Nine slippers slide on a pump's tilted plate and must not lift on the suction half-turn. Design the part that holds them down. Datum O lies on the axis, 9.5 mm behind the plate's running face.

- Slippers: necks 15 mm across, flanges 22 mm across, the flanges' backs 5.5 mm in front of O. As the pump turns, their centres wander between 34 and 35.8 mm from the axis, and up to 0.9 mm sideways.
- Ball guide: a sphere of 21.5 mm radius about O pushes towards the plate with 440 N and tilts 18° against this part.
- Barrel: its flat front, 92 mm across and square to the shaft, stands 14 mm behind O while the plate leans 18°.
- Each slipper pulls with up to 56 N at 2,600 rpm.
- 2,000 a year, running in oil.

One ring with nine holes does it, pressing on the slippers' flanges. The holes lie on 35 mm radius, the middle of the slippers' wander. At 19 mm they leave 2 mm round each neck, of which the wander uses about 1 mm, and still overlap the 22 mm flanges.

The plate is 3 mm thick and 96 mm across, which leaves 4.9 mm webs between holes and 3.5 mm outside them. At full tilt its rear edge comes within about 1.5 mm of the barrel, so it cannot grow much.

The seat is a 21° cone, since a cone touches a sphere all round and is easier to grind than a hollow sphere. The contact lies 7.7 mm in front of O, deeper than the plate, so a short hub carries it and stops 0.5 mm above the running face. Rubbing on both sides calls for hardened 42CrMo4, turned, drilled and ground.

CAD program (CadQuery, mm):

```python
"""Retainer."""

from math import cos, radians, sin
import cadquery as cq

PISTONS = 9
SOLE = -9.5
SLIPPER_T = 4
RETAINER_D, RETAINER_T, RETAINER_PITCH_R, RETAINER_HOLE, RETAINER_HUB = 96, 3, 35, 19, (22.7, -9)
GUIDE_R = 21.5
SEAT_ANGLE = 21

RETAINER_Z = (SOLE + SLIPPER_T + 0.02, SOLE + SLIPPER_T + RETAINER_T)


def seat_cone():
    """The retainer's seat, which touches the ball guide all round."""
    a = radians(SEAT_ANGLE)
    return [((GUIDE_R + 0.02 + z * sin(a)) / cos(a), z) for z in (RETAINER_Z[1], RETAINER_HUB[1])]


(front, back), (hub, nose) = RETAINER_Z, RETAINER_HUB

result = (
    cq.Workplane("XZ")
    .polyline([(hub, nose), (hub, front), (RETAINER_D / 2, front), (RETAINER_D / 2, back), *seat_cone()])
    .close()
    .revolve(360, (0, 0, 0), (0, 1, 0))
    .copyWorkplane(cq.Workplane("XY"))
    .polarArray(RETAINER_PITCH_R, 0, 360, PISTONS)
    .hole(RETAINER_HOLE)
)
```
